In a pole-mounted 12 kV vacuum breaker, this conductor brings an outer phase through the tank wall to the line. Lengths count from the wall's outer face.

- Carry 630 A at 50 Hz, and 20 kA during a fault.
- Inner end: held in a pinch clamp of 18 mm bore, which grips from 71 to 93 mm inside the wall.
- Path: straight out, then turned 40° sideways about a point 83 mm outside. Epoxy and silicone are moulded round it to 183 mm beyond that point.
- Outer end: parallel to the inner axis again, 145 mm beside it. It takes a 40 mm wide bar with upright M12 bolts at 273 and 313 mm, flat for 80 mm of overlap.
- Reach at most 341 mm out.
- Two places per breaker turn left, two turn right.
- The outer end stands in the weather, the inner end in SF6.
- 4,800 a year.

The current sets the section. An 18 mm rod of ETP copper has 254 mm², so 630 A / 254 mm² = 2.5 A/mm².

The terminal is forged from the rod's own end, to a pad 40 mm wide and 7 mm thick. A separate pad would need a joint in the rain. The pad has two 13.5 mm holes for the M12 bolts, and its tip lies 20 mm beyond the outer one, at 333 mm.

The rod is bent by 40° at a radius of 45 mm. The pad lies in the middle of the rod's thickness, so the piece is the same either way up. Turned over, it bends to the other side, and one forging serves all four places.

The last 24 mm of the inner end are 17.9 mm thick, with a tapered lead, so that they slide into the clamp's 18 mm bore before it is pinched. Silver plating keeps the resistance of both contact faces low.

CAD program (CadQuery, mm):

```python
"""Angled conductor."""

import math
import cadquery as cq

M12_HOLE = 13.5
POLE_PITCH = 135
TERMINAL_PITCH = 280
SPLAY = 40
ELBOW_X = 83
ELBOW_R = 45
ELBOW_LEG = ELBOW_R * math.tan(math.radians(SPLAY / 2))
NOSE = 183
ROD_D, ROD_IN, ROD_END = 18, 93, (17.9, 24)  # 254 mm2, 2.5 A/mm2; diameter and length of the end that slides into its clamp
PAD_W, PAD_T, PAD_LONG, PAD_HOLE, PAD_HOLES = 40, 7, 82, M12_HOLE, (20, 60)  # bar end 40: two M12 bolts, flat for 80 of overlap
ANGLED_TIP = 333

corner = ELBOW_X
tip = ANGLED_TIP
neck, run = NOSE + 16, 16
y = POLE_PITCH - TERMINAL_PITCH
heel = tip - PAD_LONG
bend = math.radians(SPLAY)
lean = cq.Plane(origin=(corner, 0, 0), xDir=(math.cos(bend), -math.sin(bend), 0), normal=(0, 0, 1))
left, right = (lean.toWorldCoords((neck + 4, s * (ROD_D / 2 - 1.5), 0)).toTuple()[:2] for s in (1, -1))


def bent_rod(long):
    r, end, step = ROD_D / 2, ROD_END[0] / 2, ROD_END[1] - ROD_IN
    start = corner - ELBOW_LEG
    straight = (
        cq.Workplane("XY")
        .polyline([
            (-ROD_IN, 0), (-ROD_IN, 1), (0.5 - ROD_IN, end - 1), (1.5 - ROD_IN, end),
            (step, end), (step + 1, r), (start, r), (start, 0),
        ])
        .close()
        .revolve(360, (0, 0), (1, 0))
    )
    elbow = (
        cq.Workplane("YZ", origin=(start, 0, 0))
        .circle(r)
        .revolve(SPLAY, (-ELBOW_R, 0), (-ELBOW_R, -1))
    )
    leaning = (
        cq.Workplane(cq.Plane(origin=lean.origin, normal=lean.xDir))
        .workplane(offset=ELBOW_LEG)
        .circle(r)
        .extrude(long - ELBOW_LEG)
    )
    return straight.union(elbow).union(leaning)


# the rod's end, thinned to a wedge inside the pad
side = cq.Plane(origin=lean.origin, xDir=lean.xDir, normal=lean.yDir * -1)
wedge = (
    cq.Workplane(side)
    .polyline([(neck - 2, ROD_D / 2 + 0.5), (neck + run + 2, PAD_T / 2 - 1), (neck + run + 2, ROD_D)])
    .close()
    .extrude(ROD_D, both=True)
)

pad_outline = (
    cq.Sketch()
    .polygon([
        right, (heel, y - PAD_W / 2), (tip, y - PAD_W / 2),
        (tip, y + PAD_W / 2), (heel + 4, y + PAD_W / 2), left, right,
    ])
    .vertices(">X")
    .fillet(3)
    .reset()
    .vertices(cq.NearestToPointSelector((heel, y - PAD_W / 2, 0)))
    .fillet(15)
    .reset()
    .vertices(cq.NearestToPointSelector((heel + 4, y + PAD_W / 2, 0)))
    .fillet(15)
    .reset()
)
pad = (
    cq.Workplane("XY")
    .placeSketch(pad_outline)
    .extrude(PAD_T / 2, taper=3)
    .mirror("XY", union=True)
)

holes = (
    cq.Workplane("XY")
    .pushPoints([(tip - back, y) for back in PAD_HOLES])
    .circle(PAD_HOLE / 2)
    .extrude(2 * PAD_T, both=True)
)

result = (
    bent_rod(neck + run)
    .cut(wedge)
    .cut(wedge.mirror("XY"))
    .union(pad)
    .cut(holes)
)
```
